Four syringe plungers in a laboratory pump are driven by this block, 400 a year, over 127 mm; it presses thumb rests at y ±24 and ±62 mm, z 36, with up to 280 N on one outer plunger (y from lead screw, z from deck). At z 11.5 it rides 8 mm rods at y ±63.5 in 12×22.5 mm bushes, between 21 mm stop collars, and passes the 10 mm screw in two 13×5 mm bushes; an 11.9 mm half nut (y −29 to 43) rocks on a 4 mm pin at y 12, under a 10×23 mm spring at y −24 and an M8×1 release stem at y 30, whose knob has a 13 mm neck that sinks 3 mm into the block's top. A clamping plate in front hangs on M5 studs at y −65.5, 0 and 65.5, z 34, by 8×4 mm links, 10 mm between centres, at 205°, 195° and −25°, with 6 mm long spacers between links and plate, against 6 mm springs at y ±43, z 31.

The hard case is 280 N on an outer plunger. It acts 66.5 mm from the screw and twists the block with 18.6 N m, so the block is solid 6061-T6, milled and anodised, with all its bores in fixed relation.

The thickness of 25 mm follows from the rod bushes: 22.5 mm of bush, a 1 mm lip that stops it, and a 1.5 mm recess in front. The recess is 24 mm wide, so a collar sinks in and the block travels 1.5 mm further.

The half nut sits in a pocket open at the bottom. At 12 mm the pocket leaves it 0.1 mm of play, and 6.5 mm walls on both sides take its thrust. The pocket's ends are round, as the cutter leaves them. Its roof at z 25 mm leaves 17.5 mm of thread for the release stem.

The pin's hole narrows to 2.5 mm at the back, so the pin can be punched out to change the nut. Slots 10.5 mm deep in the front take the links.

The model, in build123d:

```python
"""Pusher."""

from build123d import *

BLOCK_W, AXIS_Z = 162, 11.5
PUSHER_T = 25
PUSHER_H = 45.5
PUSHER_R = 8
PUSHER_LIFT = 1
ROD_D, ROD_Y = 8, 63.5
BUSH_D = 12
BUSH_SEAT = 24
COLLAR_ROOM = 24
COLLAR_SINK = 1.5
RELEASE_Y, RELEASE_OUT = 30, 3
RELEASE_TRAVEL = 2
NUT_T = 12
NUT_ZS = (-5.5, 9)
PIVOT_Y = 12
PIVOT_D = 4
PIVOT_BORE = 22.5
KNOCK_OUT = 2.5
NUT_ROOM_L, NUT_ROOM_Y, NUT_ROOF, SCREW_HOLE = 90, 6, 25, 11
STEADY_D = 13
SPRING_Y = -24
SPRING_L = 23
SPRING_HOLE = 10.5
SPRING_SEAT = 1.5
STEM_D = 8
NECK_H = 4
KNOB_YS = (-65.5, 0, 65.5)
KNOB_Z = 34
NECK_HOLE = 13.5
LINK_L, LINK_W, LINK_T, LINK_PLAY, LINK_ANGLES = 10, 8, 4, 0.5, (205, 195, -25)  # links lead each stud's pull past the thumb rests
POST = (3.2, 6, 6)  # spacer
OPENER_HOLE = (6.6, 12)
OPENERS = [(y, 31) for y in (-43, 43)]
LINK_ROOM = POST[2] + LINK_T + LINK_PLAY
KNOB_SINK = NECK_H - RELEASE_OUT + RELEASE_TRAVEL
CLEAR = {3: 3.4, 4: 4.5, 5: 5.5, 6: 6.6, 8: 9}
DOWN = (Align.CENTER, Align.CENTER, Align.MAX)
STANDING = (Align.CENTER, Align.MIN)
SIDES = (-1, 1)
LINKS = [Pos(y, KNOB_Z) * Rot(0, 0, angle) for y, angle in zip(KNOB_YS, LINK_ANGLES)]


def right(x, y=0, z=0):
    return Plane.YZ.offset(x).location * Pos(y, z)


def below(x, y, z=0):
    return Pos(x, y, z) * Rot(180, 0, 0)


def bore(d, depth):
    Cylinder(d / 2, depth, align=DOWN, mode=Mode.SUBTRACT)


def block_outline(top, radius, bottom=0):
    with BuildSketch() as outline:
        with Locations((0, bottom)):
            Rectangle(BLOCK_W, top - bottom, align=STANDING)
        fillet(outline.vertices().group_by(Axis.Y)[-1], radius)
    return outline.sketch


def link_outline(play=0):
    with BuildSketch() as outline:
        with Locations((LINK_L / 2, 0)):
            SlotCenterToCenter(LINK_L, LINK_W + play)
    return outline.sketch


face = PUSHER_T / 2
with BuildPart() as pusher:
    with BuildSketch(Plane.YZ):
        add(block_outline(PUSHER_H, PUSHER_R, PUSHER_LIFT))
    extrude(amount=face, both=True)
    with Locations([right(face, s * ROD_Y, AXIS_Z) for s in SIDES]):
        bore(COLLAR_ROOM, COLLAR_SINK)
        bore(BUSH_D, BUSH_SEAT)
        bore(CLEAR[ROD_D], PUSHER_T)
    with Locations(right(face, 0, AXIS_Z)):
        bore(STEADY_D, BUSH_SEAT)
        bore(SCREW_HOLE, PUSHER_T)
    with Locations(right(face, PIVOT_Y, AXIS_Z)):  # the pin is punched out from behind to change the nut
        bore(PIVOT_D, PIVOT_BORE)
        bore(PIVOT_D - 0.2, PIVOT_BORE + 0.6)  # room for the reamer's chips
        bore(KNOCK_OUT, PUSHER_T)
    with BuildSketch(Plane.YZ.offset(face)):
        with Locations(LINKS):
            add(link_outline(LINK_PLAY))
    extrude(amount=-LINK_ROOM, mode=Mode.SUBTRACT)
    with Locations([right(face, y, KNOB_Z) for y in KNOB_YS]):
        bore(CLEAR[5], PUSHER_T)
    with Locations([right(face, *at) for at in OPENERS]):
        bore(*OPENER_HOLE)
    with Locations((0, RELEASE_Y, PUSHER_H)):
        bore(NECK_HOLE, KNOB_SINK)
        bore(STEM_D, PUSHER_H)
    with BuildSketch():  # room for the half nut
        with Locations((0, NUT_ROOM_Y)):
            SlotOverall(NUT_ROOM_L, NUT_T, rotation=90)
    extrude(amount=NUT_ROOF, mode=Mode.SUBTRACT)
    with Locations(below(0, SPRING_Y, AXIS_Z + NUT_ZS[1] - SPRING_SEAT)):
        bore(SPRING_HOLE, SPRING_L)

result = pusher.part
```
